- Carries the punch of a nail header: 90 mm stroke, 763 a minute, 90 kN blow.
- Datum: wrist-pin axis and centre plane; "ahead" is toward the dies.
- Way: 72 wide, 64 high. With the ram forward it reaches from 125 ahead to 60 behind.
- Rod eye: 40 wide, 58 across, swinging 14.5° each way.
- Hollow wrist pin: 35 × 70. Its oil hole, 27 to one side, points up and ahead, 51° from upright. A flat, 28 to the other side, faces back.
- Punch holder: M30 × 1.5 shank, 35 long; holder and punch stand out 54. Forward, the dies' face is 220 ahead, less a 1 mm head.
- Ram back: a spinning counterweight begins 35 behind.
- Oil ports in the way's roof, ram forward: 60 ahead on centre; 32 ahead, above the pin's oil hole.
- 120 a year; millimetres.

The dies set the length ahead: 220 − 1 − 54 = 165 mm. The counterweight limits the tail to 30 mm. Even fully back, 135 mm of the ram stay in the way.

The body is 71.95 × 63.95 mm, for 0.05 mm of play. A slot 40.2 mm wide takes the rod's eye and ends 12 mm ahead of it. The ears left are 15.9 mm thick. The 70 mm pin, less its chamfers, bears on about 14 mm of each: 90,000 / (2 × 14 × 35) = 92 N/mm². That calls for 42CrMo4.

The nose is threaded 40 mm deep, so the holder can be screwed in further to set the head. An M8 screw from the tail bears on the pin's flat.

A shallow groove on top spreads oil over the way. A second, 90 mm long, follows the side port through the stroke and feeds the pin by a slanted 3 mm drilling.

It is milled from bar, induction-hardened behind the thread and ground on its four running faces.

The part in build123d (millimetres):

```python
"""Ram. The origin is the wrist pin's middle."""

from build123d import *

PLAY = 0.05  # running fits
END_PLAY = 0.2
RAM_W = 72
RAM_H = 64
RAM_NOSE = 165
WRIST_D = 35
SMALL_END_W = 40
RAM_TAIL, RAM_EDGE, RAM_FORK, RAM_THREAD, WRIST_SCREW_Y = 30, 2, -41, 40, 28
HOLDER_D = 30
WRIST_OIL_AT = (-82, -27)
WRIST_OIL_GROOVE = (-121, -35)
WRIST_OIL_ANGLE = 51
X, Y, Z = Vector(1, 0, 0), Vector(0, 1, 0), Vector(0, 0, 1)
ADD = Mode.ADD
CUT = Mode.SUBTRACT


def both(half, middle=0):
    return middle - half, middle + half


def oblong(us, vs, r=0):
    return [(us[0], vs[0], r), (us[1], vs[0], r), (us[1], vs[1], r), (us[0], vs[1], r)]


def across(axis, at):
    return Plane.YZ.offset(at) if axis == X else Plane.XZ.offset(-at) if axis == Y else Plane.XY.offset(at)


def outline(corners, plane=Plane.XY):
    """A polygon; a third number rounds its corner."""
    with BuildSketch(plane) as sketch:
        Polygon(*[c[:2] for c in corners], align=None)
        for u, v, r in (c for c in corners if len(c) > 2 and c[2]):
            fillet(sketch.vertices().sort_by_distance((u, v, 0))[0], r)
    return sketch.sketch


def prism(axis, corners, span, mode=ADD):
    extrude(outline(corners, across(axis, min(span))), abs(span[1] - span[0]), dir=axis, mode=mode)


def slab(axis, us, vs, span, mode=ADD, r=0):
    prism(axis, oblong(us, vs, r), span, mode)


def rounds(axis, d, span, places=((0, 0),), mode=ADD):
    with BuildSketch(across(axis, min(span))) as sketch:
        with Locations(*places):
            Circle(d / 2)
    extrude(sketch.sketch, abs(span[1] - span[0]), dir=axis, mode=mode)


def bores(axis, d, span, places=((0, 0),)):
    rounds(axis, d, span, places, CUT)


def slot(axis, a, b, width, span, mode=ADD):
    """A round-ended bar or groove from centre a to centre b."""
    with BuildSketch(across(axis, min(span))) as sketch:
        SlotCenterPoint(((a[0] + b[0]) / 2, (a[1] + b[1]) / 2), b, width)
    extrude(sketch.sketch, abs(span[1] - span[0]), dir=axis, mode=mode)


with BuildPart() as ram:
    slab(X, both((RAM_W - PLAY) / 2), both((RAM_H - PLAY) / 2), (-RAM_NOSE, RAM_TAIL))
    chamfer(ram.edges().filter_by(Axis.X), RAM_EDGE)
    slab(Z, (RAM_FORK, 50), both((SMALL_END_W + END_PLAY) / 2), both(RAM_H), CUT, 10)
    bores(Y, WRIST_D, both(RAM_W))
    bores(X, 8, (0, RAM_TAIL), [(WRIST_SCREW_Y, 0)])
    for d, depth in ((HOLDER_D, RAM_THREAD), (HOLDER_D - 1.5, RAM_THREAD + 4.5)):  # M30 x 1.5
        bores(X, d, (-RAM_NOSE, depth - RAM_NOSE))
    slot(Z, (-140, 0), (-55, 0), 4, (RAM_H / 2 - 1, RAM_H), CUT)  # oil groove
    slot(Z, *((x, WRIST_OIL_AT[1]) for x in WRIST_OIL_GROOVE), 4, (RAM_H / 2 - 3, RAM_H), CUT)  # it stays under the side port in the way's roof, and feeds the wrist pin
    with Locations(Pos(0, WRIST_OIL_AT[1], 0) * Rot(0, -WRIST_OIL_ANGLE, 0)):
        Cylinder(1.5, RAM_H, align=(Align.CENTER, Align.CENTER, Align.MIN), mode=CUT)

result = ram.part
```
